The fixed half of a pin cylinder holds a turning plug and five stacks of pins on the room side of a door lock; 60,000 a year. Datums are the plug's axis and its front face. The plug is 12.64 mm across, with a head 13.8 mm across and 1.5 thick. A cam screwed to its rear end, 25.3 mm back, must leave it no more than about 0.1 mm of end float, or the key will not draw out. The pins are 2.9 mm thick and stand above the axis, 5, 8.7, 12.4, 16.1 and 19.8 mm back; with springs and 3.05 mm press-in caps they reach 16.9 mm up. The lock case's inner face is 18.5 mm back. The part passes forward through the case by a 17.3 mm round opening, with a slot for the pins' housing 6 mm wide that rises 17.1 mm above the axis. Two M4 screws, 8.2 mm to each side and 12.7 above the axis, clamp the part against it. A cover with a 16.8 mm opening and a front wall 2.2 mm thick surrounds the front.

Round front, rib and ears come out of one die in zinc; only the bore, the pin chambers and the two faces that set the float are then cut. The part is copper plated.

The bore is reamed to 12.7 mm, and a 14.2 mm recess takes the plug's head. End float depends on the distance between that recess's seat and the rear end, which lies 25.2 mm back. Both are faced in one set-up from 0.4 mm of stock, so the 0.1 mm of float does not depend on the casting.

A rib 5.8 mm wide rises to 17 mm and holds five drilled 3 mm chambers, with 0.7 mm between neighbours. The caps press in with 0.05 mm of interference. The rib stops 2.5 mm behind the front, which clears the cover's wall by 0.3 mm.

Ears 2 mm thick and 25 mm across lie against the case's inner face and take the screw heads. The front tapers to 16.5 mm, 0.15 mm clear of the cover.

The part in OpenSCAD (millimetres):

```openscad
// Barrel.

$fn = 96;

DRAFT = 1;
EDGE = 0.3;
PLAY = 0.3;
M4_CLEAR = 4.5;
DEPTH = 25;
SHEET = 1.5;
INSIDE = DEPTH - SHEET;
TAIL_LEVEL = 11.8;
TAIL_T = 2.5;
TUMBLER_GAP = 2 * TAIL_T + 0.8;
CAM_T = 2;
CAM_SEAT = TUMBLER_GAP / 2 + CAM_T;
HOUSING_T = 17;
WALL = 2.2;
BARREL_D = 16.5;
BARREL_RECESS = 14.2;
RIB_W = 5.8;
EAR_T = 2;
EAR_W = 25;
INNER_SCREWS = [for (x = [-8.2, 8.2]) [x, 12.7]];
OUTER_D = 25;  // of the cylinder on the door's other side; with ECCENTRIC it sets the height of the pin chambers in both
ECCENTRIC = 4.5;
BORE = 12.7;
PLUG_HEAD_T = 1.5;
END_PLAY = 0.1;  // of a plug between its head and its cam; no more than the pins' play, so that the key draws out
INNER_FACE = DEPTH + HOUSING_T;
INNER_L = INNER_FACE - TAIL_LEVEL - CAM_SEAT;
EAR_LEVEL = INSIDE - INNER_FACE;
CHAMBERS = [for (i = [0:4]) 5 + 3.7 * i];
CHAMBER_D = 3;
CHAMBER_TOP = OUTER_D / 2 + ECCENTRIC;
EPS = 0.01;

// Extrudes a convex outline upwards, narrowing by the taper angle.
module drafted(h, taper) {
    hull() {
        linear_extrude(EPS) children();
        translate([0, 0, h]) mirror([0, 0, 1])
            linear_extrude(EPS) offset(delta = -h * tan(taper)) children();
    }
}

module rib() {
    translate([-RIB_W / 2, 0]) square([RIB_W, CHAMBER_TOP]);
}

// The inner barrel with its pin rib, where it passes through the case.
module ribbed_barrel(h, taper) {
    r = BARREL_D / 2 + EDGE;
    half = RIB_W / 2;
    root = sqrt(r^2 - half^2);
    inset = h * tan(taper);
    normal = [half, root] / r;

    drafted(h, taper) circle(r);
    drafted(h, taper) rib();

    // Fillets at the root of the rib, growing from nothing with the draft
    for (side = [0, 1]) mirror([side, 0, 0])
        translate([half, root, h]) mirror([0, 0, 1])
            linear_extrude(h, scale = 0) difference() {
                polygon(-inset * [[0, 0], [1, 0], [1, 0] + normal, normal]);
                circle(inset);
            }
}

module ear_outline() {
    ear = INNER_SCREWS[0][1] - 2;
    fillet = 3.5;
    hull() {
        offset(r = fillet) offset(delta = -fillet)
            polygon([
                [-8, 2], [8, 2], [EAR_W / 2, ear], [EAR_W / 2, CHAMBER_TOP],
                [-EAR_W / 2, CHAMBER_TOP], [-EAR_W / 2, ear]
            ]);
        // The lower corners stay sharp
        translate([-8, 2]) square([16, EPS]);
    }
}

// Before it is bored and drilled, but with both faces already cut; the die leaves 0.4 mm more on each.
module barrel_casting() {
    foot = BARREL_D / 2 + EDGE;
    nose = WALL + PLAY;
    nose_r = BARREL_D / 2 + EDGE * nose / -EAR_LEVEL;
    rear = INNER_L + EAR_LEVEL - END_PLAY;

    difference() {
        union() {
            // Pin rib, and the plain nose in front of it
            translate([0, 0, EAR_LEVEL]) ribbed_barrel(-EAR_LEVEL - nose, 0.9);
            translate([0, 0, -nose - EPS])
                cylinder(h = nose + EPS, r1 = nose_r, r2 = BARREL_D / 2);

            translate([0, 0, EAR_LEVEL]) mirror([0, 0, 1]) {
                // Rear end
                drafted(rear, DRAFT) circle(foot);
                drafted(rear, DRAFT) rib();

                // Ears
                difference() {
                    drafted(EAR_T, 2 * DRAFT) ear_outline();
                    for (p = INNER_SCREWS)
                        translate([p[0], p[1], -EPS])
                            cylinder(
                                h = EAR_T + 2 * EPS,
                                r1 = M4_CLEAR / 2,
                                r2 = M4_CLEAR / 2 + EAR_T * tan(2 * DRAFT)
                            );
                }
            }
        }

        // Seat of the plug's head
        translate([0, 0, -PLUG_HEAD_T])
            cylinder(h = PLUG_HEAD_T + EPS, r1 = BARREL_RECESS / 2, r2 = BARREL_RECESS / 2 + 0.05);
    }
}

// The plug's bore and the five pin chambers.
module cylinder_bores() {
    translate([0, 0, -INNER_L]) cylinder(h = INNER_L, d = BORE);
    for (z = CHAMBERS)
        translate([0, 0, -z]) rotate([-90, 0, 0])
            cylinder(h = CHAMBER_TOP + 1, d = CHAMBER_D);
}

difference() {
    barrel_casting();
    cylinder_bores();
}
```
